Hobby users may later want to count how far each wheel of their robot has travelled. This rotor gives a sensor something to count. Sizes in mm from the wheel's axis.

- Sits on the shaft's inboard end: 5.4 round with two flats 3.6 apart, 7.4 long. It is pushed on by hand tools and must turn with the shaft.
- One count for every 15 of travel or less; the wheel is 66 across.
- Its edge must be readable through a slot in the deck above. The deck lies from 11.25 to 14.25 above the axis, and the slot is 24 long and 6 wide, with its middle 1.5 short of the shaft's tip. Nothing may stand above the deck.
- No load except its own inertia; up to 225 rpm, indoors.
- 10,000 a year.

The wheel rolls 207 mm a turn, so at least 14 teeth are needed. I use 16, which gives 13 mm a count.

A flat toothed shape with a flatted hole is a laser job, and 3 mm acrylic needs no tool. At this thickness the disc has a firm seat on the flats and still leaves 1.5 mm to each side of the slot.

It is 27 mm across. The teeth reach up into the slot and end 0.7 mm below the deck's top, where a sensor can see them and nothing can knock them. A 28 mm disc would also stay below a deck of full thickness, by 0.2 mm. But acrylic sold as 3 mm can be 0.3 mm thinner, and its teeth would then stand 0.1 mm above the deck. At 27 mm they end 0.4 mm below the top of even such a thin deck. The teeth are 2.6 mm wide and 3.5 mm deep, with gaps of about the same width at the tips.

The hole is 0.03 mm smaller than the shaft. That is only a light press, since acrylic cracks if it is forced. A laser holds the hole only to about 0.1 mm, so the drawn size alone does not give this fit: the cut must be set for each sheet with trial discs on a real shaft, and a disc that goes on loose or needs force is thrown out. The flats do the turning. If the press is lost, the sides of the slot stop the disc after 1.5 mm, with half its thickness still on the shaft.

The model, in CadQuery:

```python
"""Encoder disc. The flats turn it, and the deck's slot keeps it on its stub even if the light press is lost."""

import cadquery as cq

SHEET = 3
DISC_D, DISC_ROOT_D, DISC_TEETH, DISC_TOOTH_W, DISC_PRESS = 27, 20, 16, 2.6, 0.03  # the teeth end below the top even of a deck 0.3 thinner than SHEET
SHAFT_D = 5.4
SHAFT_FLATS = 3.6


def double_flat(d, flats, height):
    section = cq.Workplane("XY").rect(2 * d, flats).extrude(height)
    return cq.Workplane("XY").circle(d / 2).extrude(height).intersect(section)


teeth = (
    cq.Workplane("XY")
    .polarArray(DISC_D / 2 - DISC_D / 8, 0, 360, DISC_TEETH)
    .rect(DISC_D / 4, DISC_TOOTH_W)
    .extrude(SHEET)
)

disc = (
    cq.Workplane("XY")
    .circle(DISC_ROOT_D / 2)
    .extrude(SHEET)
    .union(teeth)
    .cut(double_flat(SHAFT_D - DISC_PRESS, SHAFT_FLATS - DISC_PRESS, SHEET))
)

result = disc
```
